Bearing wanted for the cutting rollers of a hand-cranked pasta machine. There are eight in each machine, so 800,000 a year, and they have to go in quickly.

Measure outward from the inner face of the side plate. The plate is 1.2 mm thick with a punched hole 13.0 mm across. The roller's journal is 10.9 mm across. The roller's shoulder, 18 mm across at one end and 12 mm at the other, faces the plate at -2.1 mm, and on the gear side a gear starts at +2.5 mm. The bearing must also keep the steel shoulder off the plate.

The worst radial load is about 100 N, from the gear teeth, at roughly one turn a second. Flour gets everywhere and noodles pass close by, so it must run without oil.

Acetal runs dry on steel, and the load is light: 100 N over 10.9 × 4.1 mm is 2.2 MPa. At this volume I injection mould it.

The bore is 11.1 mm, for 0.2 mm of play. A flange 15 mm across and 1.8 mm thick sits between plate and roller shoulder, leaving 0.3 mm to the shoulder. The body fills the 13 mm hole. Behind the plate a barb stands out 0.35 mm all round, and the bush ends at 2.3 mm, short of the gear.

A closed ring would have to be squeezed through the hole. I leave a 24 degree slit instead, so that it closes by bending. Passing the barb takes 0.7 mm off the diameter, or 2.2 mm of circumference, and the slit has 2.3 mm at the bore. Once the journal is in, the ring can close by only 0.2 mm, so it can't come out.

CAD program (OpenSCAD, mm):

```openscad
// Bush. A split ring, which closes as its barb snaps through the plate. The journal holds it open, and the roller's shoulder shuts the flange in.

$fn = 96;
eps = 0.01;

function polar(r, angle) = [r * cos(angle), r * sin(angle)];

BUSH_BORE = 11.1;
BUSH_D = 13;
BUSH_L = 2.3;
FLANGE_D = 15;
FLANGE_T = 1.8;
BUSH_NECK = 1.3;
BUSH_BARB = 0.35;
BUSH_SLIT = 24; // degrees

module bush_ring() {
    r = BUSH_D / 2;
    bore = BUSH_BORE / 2;
    rotate_extrude()
        polygon([
            [bore, -FLANGE_T],
            [FLANGE_D / 2, -FLANGE_T],
            [FLANGE_D / 2, 0],
            [r, 0],
            [r, BUSH_NECK],
            [r + BUSH_BARB, BUSH_NECK],
            [r + BUSH_BARB, BUSH_NECK + 0.2],
            [r - 0.1, BUSH_L],
            [bore, BUSH_L]
        ]);
}

module slit() {
    linear_extrude(2 * (BUSH_L + eps), center = true)
        polygon([[0, 0], for (s = [-1, 1]) polar(FLANGE_D, 180 + s * BUSH_SLIT / 2)]);
}

module bush() {
    difference() {
        bush_ring();
        slit();
    }
}

bush();
```
